Tools bolt to the end of a robot arm by ISO 9409-1-50-4-M6, and this is the part that offers that face. It lies 35.8 mm from the last joint's coupling plane. From that plane the joint enters with a spigot 64.9 mm across and 9 mm long, with eight radial M3 threads 5 mm deep into the part, 45° apart but for one, which stands 30° instead of 22.5° from the tool's dowel hole, counter-clockwise as seen from the joint, so that the part fits one way only; a split cover ring, 72 mm inside and 10 mm wide, goes over them. A round circuit board of 48 mm must fit inside, wired to an M8 socket on the side. A camera's collar grips the outermost 6.5 mm on the standard's 63 mm diameter. The load is 5 kg, and 30 N m about the axis when the brake catches. 30 pieces a year.

Everything is arranged round one axis in 35.8 mm of length, so the part is turned from 6061 in two chuckings, and the cross holes follow in a jig.

The tool side follows the standard: 63 mm across, a 31.5 mm recess, a 6 mm dowel hole and four M6 threads on 50 mm. Behind the 6.5 mm that the camera's collar needs, the body grows to 75 mm.

A 60 mm room, 21 mm deep, takes the board on two M3 posts. Its floor is 14.8 mm from the tool face. The M6 holes have 9.5 mm of thread and end 14 mm deep, so they stay blind and no dirt gets in to the board. Eight countersunk M3 screws carry 30 / 0.0325 / 8 = 115 N each.

CAD program (build123d, mm):

```python
"""Tool flange."""

import math
from types import SimpleNamespace as Sizes
from build123d import *

BOARD_T = 1.6
FLANGE_REACH = 82.3
LARGE = Sizes(
    name="Large", d=118, wall=4, cross=65, port=71, seam=(75, 92, 125), lid_top=135, lid_crown=(25, 300), lid_edge=9,
    socket_d=117, spigot=104, spigot_l=11, spigot_bore=88, screw=4, coupling_l=12, seal_cord=2.5,
    seal_bore=105.5, gear_d=110, gear_z=(9, 20, 43), gear_pcd=102, gear_screws=12, gear_l=35,  # size 25 strain wave unit
    out_d=85, out_pcd=77, pilot=46, wave=(29, 62), wave_z=(16, 36),
    stator=(85, 63), stack=(51, 17), coil=5.5, rim=2.2, rotor_bore=51, floor=76,  # 85 x 17 motor
    front=(25, 37, 7), rear=(25, 37, 7), shaft_bore=19, axle=(16, 1.5), star=(24, 34, 53), ring_d=28,
    lip_seal=(32, 42, 4), rear_t=5, catch_l=16,
    post_r=48, post_turn=0, post_l=15, board_r=53, notch=(30, 38), brake=(30.5, 140, 13, 20), collar_d=13, leads=(36.5, 180),
    axle_plug=(30, -55), port_plug=(27, 30), plug=(7.5, 13, 17.5), lead_d=15, ring_turn=205, wire=2.4)
SMALL = Sizes(
    name="Small", d=76, wall=3.5, cross=46.5, port=48.15, seam=(55, 74, 86), lid_top=101, lid_crown=(-6, 250), lid_edge=8,
    socket_d=75, spigot=65, spigot_l=9, spigot_bore=53, screw=3, coupling_l=8, seal_cord=2,
    seal_bore=66.4, gear_d=70, gear_z=(8, 16, 31.5), gear_pcd=64, gear_screws=8, gear_l=25,  # size 14 strain wave unit
    out_d=50, out_pcd=44, pilot=28, wave=(14, 36), wave_z=(14, 27),
    stator=(50, 35), stack=(38, 8), coil=4, rim=1.6, rotor_bore=26, floor=53,  # 50 x 8 motor
    front=(12, 21, 5), rear=(15, 24, 5), shaft_bore=10, axle=(8, 1), star=(14, 22, 34), ring_d=17,
    lip_seal=(18, 24, 3), rear_t=3, catch_l=14,
    post_r=29, post_turn=60, post_l=15, board_r=33, notch=(0, 24), brake=(21, 125, 10, 16), collar_d=11, leads=(22.5, 215),
    axle_plug=(21, -100), port_plug=(15.5, 0), plug=(7.5, 10, 17.5), lead_d=13, ring_turn=158, wire=1.6)
SLIDE_T = 1.5
COUPLING_TURNS = (30, *(22.5 + 45 * k for k in range(1, 8)))  # the first screw is out of step: a module fits one way only
BLEND = 6
RING_H = 6
WAVE_H = 1.5
FRONT_FLOOR = 6
SEAL_PLATE_T = 1.5
LEAD = 0.5
for m in (LARGE, SMALL):
    m.front_z = FRONT_FLOOR + WAVE_H  # the front rotor bearing stands on the wave washer
    m.front_top = m.front_z + m.front[2]
    m.gear_seat = m.gear_z[2] + SEAL_PLATE_T
    m.stack_top = sum(m.stack)
    m.neck = m.stator[0] - 2 * m.rim + 2  # bore round the end windings, pilot of the rear flange
    m.pilot_z, m.flange_top = m.floor - 1.5, m.floor + m.rear_t  # the two faces of the rear flange
    m.rear_z = m.floor + 1
    m.rear_top = m.rear_z + m.rear[2]
    m.star_z = m.rear_top + 3
    m.board_z = m.flange_top + m.post_l
    m.board_top = m.board_z + BOARD_T
    m.ring_z = m.board_top + 2
    m.axle_top = m.ring_z + RING_H
    m.axle_d = m.axle[0] + 1  # between its two stepped ends
    m.slide_w = m.spigot_l + 1
    m.gear_thread = m.gear_l - m.gear_seat + m.gear_z[1] + 1.5
    m.recess_d = m.socket_d - 2 * SLIDE_T
TOOL_L, TOOL_D, TOOL_STEP, TOOL_PCD, TOOL_RECESS = FLANGE_REACH - SMALL.cross, 63, 6.5, 50, 31.5  # ISO 9409-1-50-4-M6
TOOL_THREAD = 9.5
TOOL_FLOOR = 21
TOOL_POST_R = 19
TOOL_SOCKET_Z = -19.5
PITCH = {3: 0.5, 4: 0.7, 5: 0.8, 6: 1, 8: 1.25, 10: 1.5}
CLEAR = {3: 3.4, 4: 4.5, 5: 5.5, 6: 6.6, 8: 9, 10: 11}
FLIP = Rot(180, 0, 0)


def polar(radius, angle, z=0):
    return Vector(radius * math.cos(math.radians(angle)), radius * math.sin(math.radians(angle)), z)


def frame(origin, z_dir, x_dir=None):
    return Plane(origin=origin, x_dir=x_dir, z_dir=z_dir).location


def ring_of(diameter, count, z=0, start=0):
    return [Pos(polar(diameter / 2, start + 360 * k / count, z)) for k in range(count)]


def each(outer, inner):
    """Every inner place within every outer one."""
    outer, inner = ([p] if isinstance(p, Location) else p for p in (outer, inner))
    return [a * b for a in outer for b in inner]


def half_section(points):
    """Half of a turned section through (radius, z); a third number chamfers that corner."""
    corners, outline = [Vector(p[:2]) for p in points], []
    for k, p in enumerate(points):
        here, neighbours = corners[k], (corners[k - 1], corners[(k + 1) % len(points)])
        outline += [here + (n - here).normalized() * p[2] for n in neighbours] if len(p) > 2 else [here]
    return Plane.XZ * Face(Wire.make_polygon(outline))


def blind_threads(places, d, depth):
    """Tapped holes, drilled three pitches deeper than their thread."""
    core, floor = (d - PITCH[d]) / 2, depth + 3 * PITCH[d]
    tool = Solid.revolve(half_section([(0, 0), (d / 2, 0), (d / 2, -depth), (core, -depth), (core, -floor), (0, -floor - 0.6 * core)]), 360, Axis.Z)
    with Locations(*places):
        add(tool, mode=Mode.SUBTRACT)


def radial_screws(m, diameter):
    """The coupling screws, on a circle round the spigot and pointing at its axis."""
    return [Rot(0, 0, turn) * Pos(diameter / 2, 0, -m.slide_w / 2) * Rot(0, 90, 0) for turn in COUPLING_TURNS]


def coupling_heads(m):
    return radial_screws(m, m.recess_d - 0.6)


def socket_cuts(m, at=Location(), recess=True):
    """The bore for a spigot, the recess for the slide ring and the countersunk screw holes."""
    bore = half_section([(0, 1), (m.spigot / 2 + LEAD, 1), (m.spigot / 2 + LEAD, 0), (m.spigot / 2, -LEAD), (m.spigot / 2, -m.spigot_l - 0.5), (0, -m.spigot_l - 0.5)])
    ring = half_section([(m.recess_d / 2, 1), (m.socket_d / 2 + BLEND + 1, 1), (m.socket_d / 2 + BLEND + 1, -m.slide_w), (m.recess_d / 2, -m.slide_w)])
    head, hole = 1.12 * m.screw, CLEAR[m.screw] / 2
    sink = half_section([(0, 1), (head + 1, 1), (hole, hole - head), (hole, -8), (0, -8)])
    with Locations(at):
        add([Solid.revolve(section, 360, Axis.Z) for section in ([bore, ring] if recess else [bore])], mode=Mode.SUBTRACT)
    with Locations(*each(at, coupling_heads(m))):
        add(Solid.revolve(sink, 360, Axis.Z), mode=Mode.SUBTRACT)


TOOL_FACE = Pos(0, 0, -TOOL_L) * FLIP
TOOL_DOWEL = TOOL_FACE * Pos(TOOL_PCD / 2, 0)
TOOL_SOCKET = frame((0, SMALL.socket_d / 2, TOOL_SOCKET_Z), (0, 1, 0))


def tool_bolts(z=0):
    return ring_of(TOOL_PCD, 4, z, 45)


def tool_posts(z):
    return ring_of(2 * TOOL_POST_R, 2, z)


r, step = SMALL.socket_d / 2, TOOL_STEP - TOOL_L
with BuildPart() as flange:
    revolve(half_section([(0, 6 - TOOL_L), (TOOL_RECESS / 2, 6 - TOOL_L), (TOOL_RECESS / 2, -TOOL_L, LEAD), (TOOL_D / 2, -TOOL_L, LEAD), (TOOL_D / 2, step), (r, step, LEAD),
                          (r, 0), (30, 0), (30, -TOOL_FLOOR), (0, -TOOL_FLOOR)]), Axis.Z)
    socket_cuts(SMALL)
    blind_threads(each(TOOL_FACE, tool_bolts()), 6, TOOL_THREAD)
    with Locations(TOOL_DOWEL):
        add(Solid.revolve(half_section([(0, 0), (3, 0), (3, -7), (2.9, -7), (2.9, -7.5), (0, -9.2)]), 360, Axis.Z), mode=Mode.SUBTRACT)
    blind_threads(tool_posts(-TOOL_FLOOR), 3, 7)
    with Locations(TOOL_SOCKET):
        add(Solid.revolve(half_section([(0, 1), (4, 1), (4, -10), (3.5, -10), (3.5, -12), (0, -14.1)]), 360, Axis.Z), mode=Mode.SUBTRACT)

result = flange.part
```
